The leg room between two cabinets of an operator's desk runs right through to the desk's back wall, where cables would hang among the operator's feet. Close it. From the floor at mid-width, the cabinets' walls are at ±247 mm and the desk's underside is 751 mm up. Below 25 mm the cabinets' bases stand 8 mm further into the gap. Expect kicks of about 300 N. The cabinets are otherwise joined only by desk and back, and should not splay when the desk is lifted. 120 a year.

A full-height sheet, welded to both cabinets, hides the cables and ties the walls together as a shear panel. That second job rules out a loose or clipped cover.

It is 494 mm wide, so its edges meet both walls for welding, and reaches up to the desk. At the bottom it steps in by 9 mm on each side, up to a height of 26 mm. That leaves 1 mm round the bases, so they can't hold the panel off the walls when it is set in place.

Flat 1.9 mm DC01 is enough: a kick may flex it, but the welded edges hold it. It is cut by laser and has no bends.

The model, in FreeCAD:

```python
"""Knee panel, drawn lying flat: x runs across from mid-width, y is the height above the floor, and z the thickness."""

import FreeCAD as App
import Part
from FreeCAD import Vector

SHEET = 1.9


def plate(points, thickness):
    outline = Part.makePolygon([Vector(x, y, 0) for x, y in [*points, points[0]]])
    return Part.Face(outline).extrude(Vector(0, 0, thickness))


CONSOLE_HALF = 592
CABINET_W = 345
PLINTH_H, PLINTH_OUT, DESK_Z = 25, 8, 753
DESK_UNDER = DESK_Z - SHEET
KNEE_HALF = CONSOLE_HALF - CABINET_W

low = KNEE_HALF - PLINTH_OUT - 1

result = plate([(-low, 0), (low, 0), (low, PLINTH_H + 1), (KNEE_HALF, PLINTH_H + 1), (KNEE_HALF, DESK_UNDER), (-KNEE_HALF, DESK_UNDER), (-KNEE_HALF, PLINTH_H + 1), (-low, PLINTH_H + 1)], SHEET)
Part.show(result)
```
